Battery and electrics of a driverless pallet truck stand between two upright side walls. Design the left one. Points are (back, up) in mm from the truck's datum at floor level.
- Stands on a steel deck at height 280 and meets a steel bulkhead at 700.5 back.
- A rib at (655, 1235) pulls it rearward with 5.5 kN.
- Cross bars end on its inner face at (453, 728), (453, 1252), (683, 728) and (675, 949).
- M6 screws of covers: (290, 1134), (672, 1262), (70, 330), (250, 356), (640, 356). Console tray, M6 from outside: (222, 1151), (287, 1227). Cable clamps, M5: (379, 600), (412, 600).
- Charging cables pass at (500, 356) in a 50 mm bush, a lamp's lead at (135, 458).
- Stay behind a cover through (50, 890), (100, 1050), (170, 1195), (270, 1310).
- Keep it light. 100 a year.

Everything that the wall carries lies in one plane, so it is one flat plate, laser cut from 7.94 mm S355 and welded to deck and bulkhead. A tube frame would need a tab for nearly every screw.

The front edge slopes back in steps to stay behind the cover. Two large windows take out weight and leave posts where the loads arrive. The post between them, 140 mm wide, meets the lower front cross bar. The 50 mm strip along the bulkhead meets the rear ones, and the band above height 1,200 takes the rib and the upper front one. The lamp's lead passes through the front window.

The pull makes 5.5 kN × 955 mm at the deck. Over the 665 mm foot that is 7.9 kN at each end, or about 20 MPa of direct stress in the rear strip. Beside the windows the pull also bends the posts, and that counts for more. If the 140 mm post took it all, held at both ends over the rear window's 780 mm, it would bear 5.5 kN × 390 mm, or about 83 MPa. S355 yields at 355 MPa.

Cover and clamp holes are tapped in the plate; the tray's are 6.6 mm clearance holes.

CAD program (build123d, mm):

```python
"""Left frame."""

import math
from build123d import *

T8 = 7.94
T10 = 9.53
BACK = 710
DECK = 280
BULKHEAD = BACK - T10
SLOPE = 41  # from upright
CONSOLE = Pos(0, 44, 1160) * Rot(90 - SLOPE, 0, 0)
PANEL_SCREWS = [(290, 1134), (672, 1262), (70, 330)]
POD_SCREWS = [(250, 356), (640, 356)]
DOOR_SCREWS = [(250, 356), (688, 356)]  # of the right panel, clear of the battery's way
POD_PORT = (500, 356)
BATTERY, BATTERY_Y, BATTERY_PLAY = (624, 212, 627), 568, 3  # it slides out to the right
BATTERY_FRONT = BATTERY_Y - BATTERY[1] / 2 - BATTERY_PLAY
BATTERY_REAR = BATTERY_Y + BATTERY[1] / 2 + BATTERY_PLAY
BED_D = 30
BED_Z = DECK + 18
BATTERY_Z = BED_Z + BED_D / 2
CHARGE_CLAMPS = [(379, 600), (412, 600)]
TRAY_SCREWS = [(v, -140) for v in (110, 210)]
CUT = Mode.SUBTRACT


def outline(points):
    """A flat face through corners (x, y) or (x, y, radius)."""
    corners, arcs = [Vector(*p[:2]) for p in points], []
    for k, (corner, point) in enumerate(zip(corners, points)):
        a, b = (corners[k - 1] - corner).normalized(), (corners[(k + 1) % len(corners)] - corner).normalized()
        radius, half = (*point, 0)[2], math.radians(a.get_angle(b)) / 2
        leg = radius / math.tan(half)
        arcs.append((corner + a * leg, corner + (a + b).normalized() * (radius / math.sin(half) - radius), corner + b * leg) if radius else (corner,))
    edges = []
    for arc, after in zip(arcs, arcs[1:] + arcs[:1]):
        if len(arc) > 1:
            edges.append(Edge.make_three_point_arc(*arc))
        if (after[0] - arc[-1]).length > 1e-5:
            edges.append(Edge.make_line(arc[-1], after[0]))
    face = Face(Wire(edges))
    return face if face.normal_at().Z > 0 else -face


def oblong(x0, x1, y0, y1, radius=0):
    return outline([(x0, y0, radius), (x1, y0, radius), (x1, y1, radius), (x0, y1, radius)])


def holes(diameter, points):
    """Round holes in the open sketch. A hole of a thread's own size is tapped."""
    with Locations(*points):
        Circle(diameter / 2, mode=CUT)


def window(x0, x1, y0, y1, radius):
    add(oblong(min(x0, x1), max(x0, x1), y0, y1, radius), mode=CUT)


side = -1

with BuildPart() as plate:
    with BuildSketch():
        add(outline([(35, DECK), (BULKHEAD, DECK), (BULKHEAD, 1282), (290, 1282, 30), (125, 1090, 60), (75, 850, 200)]))
        add(outline([(100, 400, 30), (340, 400, 30), (340, 1090, 30), (180, 1090, 30), (128, 850, 200)]), mode=CUT)
        if side > 0:
            window(BATTERY_FRONT, BATTERY_REAR, DECK - 20, BATTERY_Z + BATTERY[2] + 20, 12)
            window(500, 650, 990, 1200, 30)  # a hand reaches the battery plug here
            holes(6, PANEL_SCREWS + DOOR_SCREWS)
        else:
            window(480, 650, 420, 1200, 30)
            holes(50, [POD_PORT])
            holes(6, PANEL_SCREWS + POD_SCREWS)
            holes(5, CHARGE_CLAMPS)
        holes(6.6, [tuple((CONSOLE * Pos(0, v, w)).position)[1:] for v, w in TRAY_SCREWS])
    extrude(amount=T8)

result = plate.part
```
